On one side of a robot's wrist the open face of a reducer has to be covered against dust and fingers.

1. Datum: the end face of the reducer's case, on its axis.
2. The case is 180 mm across there and 160 mm inside. It has six M5 threads on a 170 mm circle, equally spaced.
3. The reducer's output, 160 mm across, turns 2 mm below that face relative to the case. Its screw heads are sunk. The cover must not touch it.
4. The reducer is grease-filled and has its own seals.
5. The cover sits at the end of a long arm, so every gram counts. It may be knocked by a tote or a hose.
6. It comes off for access to the screws in the output.
7. 400 are needed a year.

Weight at the end of the arm points to aluminium, and a round shape to the lathe. At 400 a year a disc of 6061-T6 can be hollowed and turned over for its dome without paying for a press tool. It is then drilled and painted.

- The flange is 180 mm across, like the case, and 5 mm thick. Its six 5.5 mm holes match the threads.
- The flange starts at 156 mm, so it overlaps the turning output by 2 mm. It lies on the case's face, which keeps it 2 mm above the output.
- From there the cover rises as a cone to a flat top 132 mm across, 14 mm high in all. The top is 5 mm thick.
- The hollow inside is 9 mm deep, so a dent doesn't reach the output at once.

There is no seal groove, because the reducer keeps its own grease in.

CAD program (build123d, mm):

```python
"""Reducer cover."""

import math
from typing import NamedTuple
from build123d import *

UP = (0, 0, 1)
FORE = (1, 0, 0)
FAR = (0, 1, 0)
DRILL_POINT = 140


class Holes(NamedTuple):
    """Drilled holes. out points out of the metal; a tapped hole has its thread's length; sink is a counterbore (d, depth)."""
    out: tuple
    at: list
    d: float
    depth: float
    thread: float = 0
    sink: tuple = ()
    pitch: float = 0
    reamed: bool = False
    point: float = DRILL_POINT


class Bore(NamedTuple):
    """A milled round recess with a flat floor and a lead-in; rough is the hole that is there before."""
    out: tuple
    at: tuple
    d: float
    depth: float
    rough: float = 0
    lead: float = 1


class DowelSlot(NamedTuple):
    """The milled seat of a second dowel of diameter d. It points at the first dowel, so it clocks the piece and leaves their distance free."""
    out: tuple
    first: tuple
    at: tuple
    d: float
    depth: float


class Facing(NamedTuple):
    """A machined flat: round (d) or oblong (w, h); hole is what is open in its middle."""
    out: tuple
    at: tuple
    size: tuple
    hole: float = 0


def polar(r, angle):
    return r * math.cos(math.radians(angle)), r * math.sin(math.radians(angle))


def on(axis, level, points):
    """Points (u, v) on a face across an axis: (y, z) across X, (x, z) across Y, (x, y) across Z."""
    return [{"X": (level, u, v), "Y": (u, level, v), "Z": (u, v, level)}[axis] for u, v in points]


def circle(d, angles, centre=(0, 0)):
    """Points on a bolt circle, at the angles given."""
    return [(centre[0] + polar(d / 2, a)[0], centre[1] + polar(d / 2, a)[1]) for a in angles]


def spaced(count, start=0):
    return [start + 360 * k / count for k in range(count)]


STOCK = 3  # machining stock on castings
LEAD = 0.5  # lead-in chamfer
PITCH = {3: 0.5, 4: 0.7, 5: 0.8, 6: 1, 8: 1.25, 10: 1.5, 12: 1.75, 16: 2, 20: 2.5}  # ISO 261 coarse
CLEAR = {3: 3.4, 4: 4.5, 5: 5.5, 6: 6.6, 8: 9, 10: 11, 12: 13.5, 16: 17.5, 20: 24}  # ISO 273
SLOT_PLAY, SLOT_TRAVEL = 0.02, 2  # what a dowel's slot is wider and longer than the dowel
COVER_5_SCREWS = circle(170, spaced(6))
REDUCER_COVER = [(78, 0, LEAD), (90, 0, LEAD), (90, 5, LEAD), (78, 5), (66, 14), (0, 14), (0, 9), (64, 9)]
REDUCER_COVER_HOLES = Holes(UP, on("Z", 5, COVER_5_SCREWS), CLEAR[5], 6)


def end(x):
    return Plane.YZ.offset(x)


def facing(out, at):
    """The plane at a point whose z points out of the metal."""
    return Plane(at, FAR if abs(out[0]) == 1 else FORE, out)


def outline(points, chamfered=False):
    """A face through corners (u, v) or (u, v, size): the size rounds the corner, or chamfers it."""
    corners = [Vector(p[0], p[1]) for p in points]
    spans = []
    for k, p in enumerate(points):
        here = corners[k]
        back, onward = (corners[k - 1] - here).normalized(), (corners[(k + 1) % len(points)] - here).normalized()
        half = math.radians(back.get_angle(onward)) / 2
        size = p[2] if len(p) > 2 else 0
        reach = size if chamfered else size / math.tan(half)
        crown = here + (back + onward).normalized() * (size / math.sin(half) - size) if size else here
        spans.append((here + back * reach, crown, here + onward * reach))
    edges = []
    for k, (first, crown, last) in enumerate(spans):
        if first != last:
            edges.append(Edge.make_line(first, last) if chamfered else Edge.make_three_point_arc(first, crown, last))
        edges.append(Edge.make_line(last, spans[(k + 1) % len(spans)][0]))
    face = Face(Wire(edges))
    return face if face.normal_at().Z > 0 else -face


def turned(profile):
    """The half section (r, z, chamfer) of a turned piece, to be revolved about Z."""
    return Plane.XZ * outline(profile, chamfered=True)


def core_diameter(holes):
    """The drill for a hole: d less the pitch if it is tapped."""
    return round((holes.d - (holes.pitch or PITCH[holes.d])) * 20 + 0.01) / 20 if holes.thread else holes.d


def cutters(cut):
    """The metal that a machining feature takes away."""
    if isinstance(cut, Facing):
        place = facing(cut.out, cut.at)
        if len(cut.size) == 1:
            return [Solid.make_cylinder(cut.size[0] / 2, 2 * STOCK, place)]
        return [Solid.make_box(*cut.size, 2 * STOCK, place.shift_origin(place.from_local_coords((-cut.size[0] / 2, -cut.size[1] / 2, 0))))]
    if isinstance(cut, DowelSlot):
        with BuildSketch(Plane(cut.at, Vector(cut.first) - Vector(cut.at), cut.out), mode=Mode.PRIVATE) as slot:
            SlotCenterToCenter(SLOT_TRAVEL, cut.d + SLOT_PLAY)
        return [Solid.extrude(slot.sketch.face(), -cut.depth * Vector(cut.out))]
    r = cut.d / 2
    if isinstance(cut, Bore):
        mouth = [(r, -cut.lead), (r + cut.lead, 0), (r + cut.lead, 0.5)] if cut.lead else [(r, 0.5)]
        profile, places = [(0, -cut.depth), (r, -cut.depth), *mouth, (0, 0.5)], [cut.at]
    else:
        core = core_diameter(cut) / 2
        point = core / math.tan(math.radians(cut.point / 2)) if 2 * core <= 25 else 0  # larger drills are flat
        profile = [(0, -cut.depth - point), (core, -cut.depth)] + ([(core, -cut.thread), (r, -cut.thread)] if cut.thread and cut.thread < cut.depth else [(r, -cut.depth)] * bool(cut.thread))
        profile += [(r, -cut.sink[1]), (cut.sink[0] / 2, -cut.sink[1]), (cut.sink[0] / 2, 6), (0, 6)] if cut.sink else [(r, 0.5), (0, 0.5)]
        places = cut.at
    tool = Solid.revolve(turned(profile), 360, Axis.Z)
    return [facing(cut.out, at).location * tool for at in places]


def machine(cuts):
    """Cuts faces, bores and holes into the part that is being built."""
    for cut in cuts:
        add(cutters(cut), mode=Mode.SUBTRACT)


def shaft_keyways(keyways):
    """Slots with round ends, sunk into a shaft from +x."""
    with BuildPart() as slots:
        for way in keyways:
            with BuildSketch(end(way.d / 2 - way.key[3])):
                with Locations((0, way.z)):
                    SlotOverall(way.key[2], way.key[0], rotation=90)
            extrude(amount=way.key[1])
    return slots.part


profile = REDUCER_COVER
cuts = [REDUCER_COVER_HOLES]
keyways = ()

with BuildPart() as piece:
    revolve(turned(profile), Axis.Z)
    machine(cuts)
    if keyways:
        add(shaft_keyways(keyways), mode=Mode.SUBTRACT)

result = piece.part
```
